The electronics bay of a spraying drone needs a red top cover; 30,000 a year. Datum: the bay's centre at rim height, nose toward -y.

- Rim outline, corners: (±61, ±178), (±148, ±91), (±133, -16) mm. From y = -140 to -173 the rim drops by 26 mm, then runs level.
- A sponge strip lies on the rim, 0.5 to 3.0 mm in from the outline, and seals when squeezed from 2 to 1.3 mm. A lip 4 mm high starts 3.1 mm in.
- Posts end 1.3 mm above the datum. Those at (±51, -154) and (±132, -77) hold M3 inserts; those at (±51, 154) pass M3 screws from below.
- Equipment within 50 mm of the centre stands 40 mm high. The cover may rise 120 mm.
- Rotor wash presses with 300 Pa. Sun, pesticide and daily hosing.
- The glass-filled nylon bay expands less than most plastics.

Sun and a lasting red decide the material: ASA, coloured right through, injection moulded and parted along the rim.

The sides are 2.0 mm thick. The roof measures 2.2 mm straight down, so it thins to 2.2 x cos 53° = 1.3 mm where its flanks are steepest. The wash adds only 0.0003 N/mm² x 87,500 mm² = 26 N, and the domed roof stiffens the sheet. Even a flat strip 1.3 mm thick across the 266 mm waist would see only 6 x (0.0003 x 266² / 8) / 1.3² = 9 N/mm², against about 40 for ASA. Its crown stands 58 mm above the rim and clears the equipment. Two shallow valleys beside it fall toward nose and tail, so no water stands there. The skirt follows the dip at the nose.

The edge lies 0.3 to 2.3 mm in from the outline; at the nose, 26 mm lower, the draft sets it 0.4 mm further out. So it lands on the sponge and stays at least 0.8 mm, or 0.6 mm in the rounded corners, clear of the lip, which locates it without jamming. The sides have 0.8° of draft.

Four bosses meet the front posts. Each has a 6.2 mm sink for an M3 head, a 3 mm floor and a 3.8 mm hole, wide because cover and bay expand differently. Two rear bosses take heat-set M3 inserts for the screws from below.

The four sinks are about 18 mm deep. Left open, they would fill at each hosing, and water could seep under the screw heads into the bay. So a plug of soft EPDM rubber, 7.5 mm across and 10 mm long, is pressed 7 mm deep into each 6.8 mm mouth, and ends 8 mm above the screw's head. The mouth squeezes it by 0.7 mm; a 7 mm plug would be squeezed by only 0.2 mm, which the tolerance on rubber can use up. The 3 mm that stand out let pliers pull it when the cover has to come off. The plugs are bought in, four to a cover, and fitted after the screws.

The part in CadQuery (millimetres):

```python
"""Canopy. z = 0 lies 28 mm below the brief's datum, which is at rim height; x and y are the same."""

import math
import cadquery as cq

SIDE_DRAFT = 1.0  # bosses, sinks and cores
NOSE, SHOULDER, WAIST = (61, 178), (148, 91), (133, -16)
RIM_Z, NOSE_RIM_Z, RIM_DIP = 28, 2, (-173, -140)
GASKET_GAP = 1.3
HEAT_SET_D = {3: 4, 4: 5.6}  # holes for heat-set inserts
POSTS = [(side * x, y) for x, y in ((51, -154), (132, -77)) for side in (1, -1)]
REAR_POSTS = [(side * 51, 154) for side in (1, -1)]
POST_TOP = RIM_Z + GASKET_GAP
CANOPY_WALL, CANOPY_IN, CANOPY_DRAFT, CANOPY_EDGE_X, CANOPY_ROUND, CANOPY_CORNER = 2.0, 0.3, 0.8, 175, 2, 4
CANOPY_ROWS = [
    (-190, 38, (58, 37), (122, 41), (148, 37), 35),
    (-155, 54, (56, 50), (115, 53), (142, 45), 42),
    (-125, 65, (55, 60), (104, 62), (133, 49), 44),
    (-90, 75, (53, 70), (91, 72), (123, 52), 45),
    (-45, 83, (51, 78), (82, 80), (117, 53), 46),
    (0, 86, (50, 80), (79, 83), (115, 53), 45),
    (45, 83, (50, 78), (79, 80), (115, 50), 42),
    (90, 75, (50, 70), (80, 70), (116, 45), 38),
    (135, 63, (50, 58), (84, 56), (119, 43), 37),
    (190, 43, (50, 41), (90, 40), (124, 36), 34),
]
CANOPY_FLANK = ((0.35, 0.17), (0.68, 0.62), (1, 1), (1.35, 1.1))  # from ridge to foot: share of the way out, and of the drop
CANOPY_SPACING = (50, 81, 95, 111, 127, 139, 175)
CANOPY_BOSS_D, CANOPY_SINK_D, CANOPY_SEAT, CANOPY_HOLE_D = 9.4, 6.2, 3, 3.8  # wide holes, since canopy and body expand unlike


def tan(degrees):
    return math.tan(math.radians(degrees))


def post(at, root, tip, d, lean=SIDE_DRAFT):
    """A drafted round boss or core pin along z, d across at its tip."""
    height = abs(tip - root)
    return cq.Solid.makeCone(d / 2 + height * tan(lean), d / 2, height, cq.Vector(*at, root), cq.Vector(0, 0, tip - root))


def rod(start, way, d, length):
    return cq.Solid.makeCylinder(d / 2, length, cq.Vector(*start), cq.Vector(*way))


def insert_hole(at, mouth, floor, d, length):
    """A plain seat for a threaded insert, and a drafted core beyond it."""
    way = math.copysign(1, floor - mouth)
    return [rod((*at, mouth), (0, 0, way), HEAT_SET_D[d], length + 1), post(at, mouth, floor, d + 0.25)]


def body_plan(wall=0.0):
    """The body's corners in plan, with its faces moved in by a wall."""
    half = [(NOSE[0], -NOSE[1]), (SHOULDER[0], -SHOULDER[1]), WAIST, SHOULDER, NOSE]
    corners = [cq.Vector(*p) for p in half + [(-x, y) for x, y in reversed(half)]]
    lines = []
    for a, b in zip(corners, corners[1:] + corners[:1]):
        out = cq.Vector(b.y - a.y, a.x - b.x).normalized()
        lines.append((out, out.dot(a) - wall))
    return [((c * n.y - d * m.y) / m.cross(n).z, (d * m.x - c * n.x) / m.cross(n).z) for (m, c), (n, d) in zip(lines[-1:] + lines, lines)]


def over_rim(rise=0.0):
    """All that lies above the rim, which dips at the nose."""
    rim = [(-300, NOSE_RIM_Z), (RIM_DIP[0], NOSE_RIM_Z), (RIM_DIP[1], RIM_Z), (300, RIM_Z)]
    points = [(y, z + rise) for y, z in rim] + [(300, 200), (-300, 200)]
    return cq.Workplane("YZ", origin=(-300, 0, 0)).polyline(points).close().extrude(600)


def canopy_skirt(wall=0.0):
    """The canopy's drafted sides as a solid block, true to plan at the height of the post tops."""
    low, high = [
        [cq.Vector(x, y, z) for x, y in body_plan(CANOPY_IN + wall + (z - POST_TOP) * tan(CANOPY_DRAFT))]
        for z in (-5, 95)
    ]
    sides = zip(low, low[1:] + low[:1], high[1:] + high[:1], high)
    faces = [cq.Face.makeFromWires(cq.Wire.makePolygon(list(points), close=True)) for points in (low, high, *sides)]
    block = cq.Solid.makeSolid(cq.Shell.makeShell(faces))
    return cq.Workplane(obj=block).edges("not #Z").fillet(CANOPY_CORNER - wall)


def canopy_skin(wall=0.0):
    """The canopy as one solid that runs on below its rim, or the same with its sides moved in by a wall and its roof lowered by 1.1 times as much."""
    sections = []
    for y, crown, valley, ridge, foot, edge in CANOPY_ROWS:
        flank = [(ridge[0] + out * (foot[0] - ridge[0]), ridge[1] + drop * (foot[1] - ridge[1])) for out, drop in CANOPY_FLANK]
        half = [(x, z - 1.1 * wall) for x, z in (valley, ridge, *flank, (CANOPY_EDGE_X, edge))]
        points = [(-x, z) for x, z in reversed(half)] + [(0, crown - 1.1 * wall)] + half
        section = (
            cq.Workplane("XZ", origin=(0, y, 0))
            .spline(points, parameters=[-s for s in reversed(CANOPY_SPACING)] + [0] + list(CANOPY_SPACING))
            .lineTo(CANOPY_EDGE_X, -10)
            .lineTo(-CANOPY_EDGE_X, -10)
            .close()
        )
        sections.append(section.val())
    return cq.Workplane(obj=cq.Solid.makeLoft(sections)).intersect(canopy_skirt(wall))


canopy = (
    canopy_skin()
    .faces(">Z")
    .edges()
    .fillet(CANOPY_ROUND)
    .cut(canopy_skin(CANOPY_WALL))
    .intersect(over_rim(GASKET_GAP))
)

bosses = [post(p, 70, POST_TOP, CANOPY_BOSS_D) for p in POSTS] + [post(p, 70, POST_TOP, 7.4) for p in REAR_POSTS]
mid_skin = canopy_skin(CANOPY_WALL / 2)
for boss in bosses:
    canopy = canopy.union(cq.Workplane(obj=boss).intersect(mid_skin))

for p in POSTS:
    canopy = canopy.cut(post(p, 70, POST_TOP + CANOPY_SEAT, CANOPY_SINK_D))  # a 7.5 mm EPDM plug shuts each mouth
    canopy = canopy.cut(rod((*p, POST_TOP), (0, 0, 1), CANOPY_HOLE_D, CANOPY_SEAT))
for p in REAR_POSTS:
    for hole in insert_hole(p, POST_TOP, POST_TOP + 20.5, 3, 5):
        canopy = canopy.cut(hole)

result = canopy
```
